- Keeps a gear wheel in place along its shaft, also before the brace at the shaft's far end is fitted.
- Shaft: plain 6 mm stainless bar without a groove.
- Distances from the boss face behind the wheel: the wheel is 14 mm long, the brace's socket begins at 20.8 mm, and the shaft ends at 26.6 mm.
- The wheel needs 0.5 to 1 mm of end play in all.
- A neighbouring wheel turns 6.7 mm from the shaft's axis.
- Spur teeth, so only chance end pushes of a few newtons.
- Fitted from the side by hand, and removable by the owner. Chlorinated water; 40,000 a year.

With no groove in the bar, the clip works as a spacer: it fills the room between wheel and brace, and grips the shaft until the brace is on. From 14 to 20.8 mm there are 6.8 mm, so a length of 6.1 mm leaves 0.7 mm of play.

It is an open sleeve in acetal, which springs back after being snapped on. The bore of 5.94 mm grips the 6 mm bar lightly. The throat is 5.2 mm, so it opens by 0.8 mm as it passes the shaft, and its flared mouth guides it on.

The outside is 9.6 mm, which keeps 1.9 mm clear of the neighbouring wheel and leaves a wall of 1.8 mm. The mould parts across the middle, so the clip fits either way round.

The model, in FreeCAD:

```python
"""Long clip. Z runs along the shaft, and the boss face behind the wheel lies at Z = 41.2."""

import math

import FreeCAD as App
import Part
from FreeCAD import Vector

DRAFT = 0.5
AXLE_D = 6
PRESSED_D = AXLE_D - 0.06
DRUM_X = 64
WHEEL_W = 6
END_PLAY = 0.3
CENTRE_X = 49.5
SPACER_D = 9.6
SPACER_THROAT = 5.2
SOCKET_X = DRUM_X - 2
LONG_CLIP_X = CENTRE_X + WHEEL_W + END_PLAY
start = LONG_CLIP_X

r, throat = SPACER_D / 2, SPACER_THROAT / 2
middle = (start + SOCKET_X - 0.1) / 2
half = (SOCKET_X - 0.1 - start) / 2
inset = half * math.tan(math.radians(DRAFT))
flare = math.atan2(1.5, r - 2)  # angle of the throat's mouth from the Y axis


def throat_wire(z, d):
    """Outline of the throat at height z, widened by d; the mouth runs on past the rim."""
    lip_y = -2 + d * math.tan(flare / 2)
    mouth_x = throat + 3 + d / math.cos(flare)
    mouth_y = -2 - 2 * (r - 2)
    return Part.makePolygon([
        Vector(-throat - d, 0, z),
        Vector(-throat - d, lip_y, z),
        Vector(-mouth_x, mouth_y, z),
        Vector(mouth_x, mouth_y, z),
        Vector(throat + d, lip_y, z),
        Vector(throat + d, 0, z),
        Vector(-throat - d, 0, z),
    ])


# Upper half, drafted from the middle to the end
base = Vector(0, 0, middle)
ring = Part.makeCone(r, r - inset, half, base)
ring = ring.cut(Part.makeCone(PRESSED_D / 2, PRESSED_D / 2 + inset, half, base))
# Turn the seams into the throat, where they are cut away
ring.rotate(Vector(0, 0, 0), Vector(0, 0, 1), -90)
opening = Part.makeLoft([throat_wire(middle, 0), throat_wire(middle + half, inset)], True, True)
upper = ring.cut(opening)

# The lower half is drafted the other way
lower = upper.mirror(base, Vector(0, 0, 1))
clip = upper.fuse(lower).removeSplitter()

result = clip
Part.show(result)
```
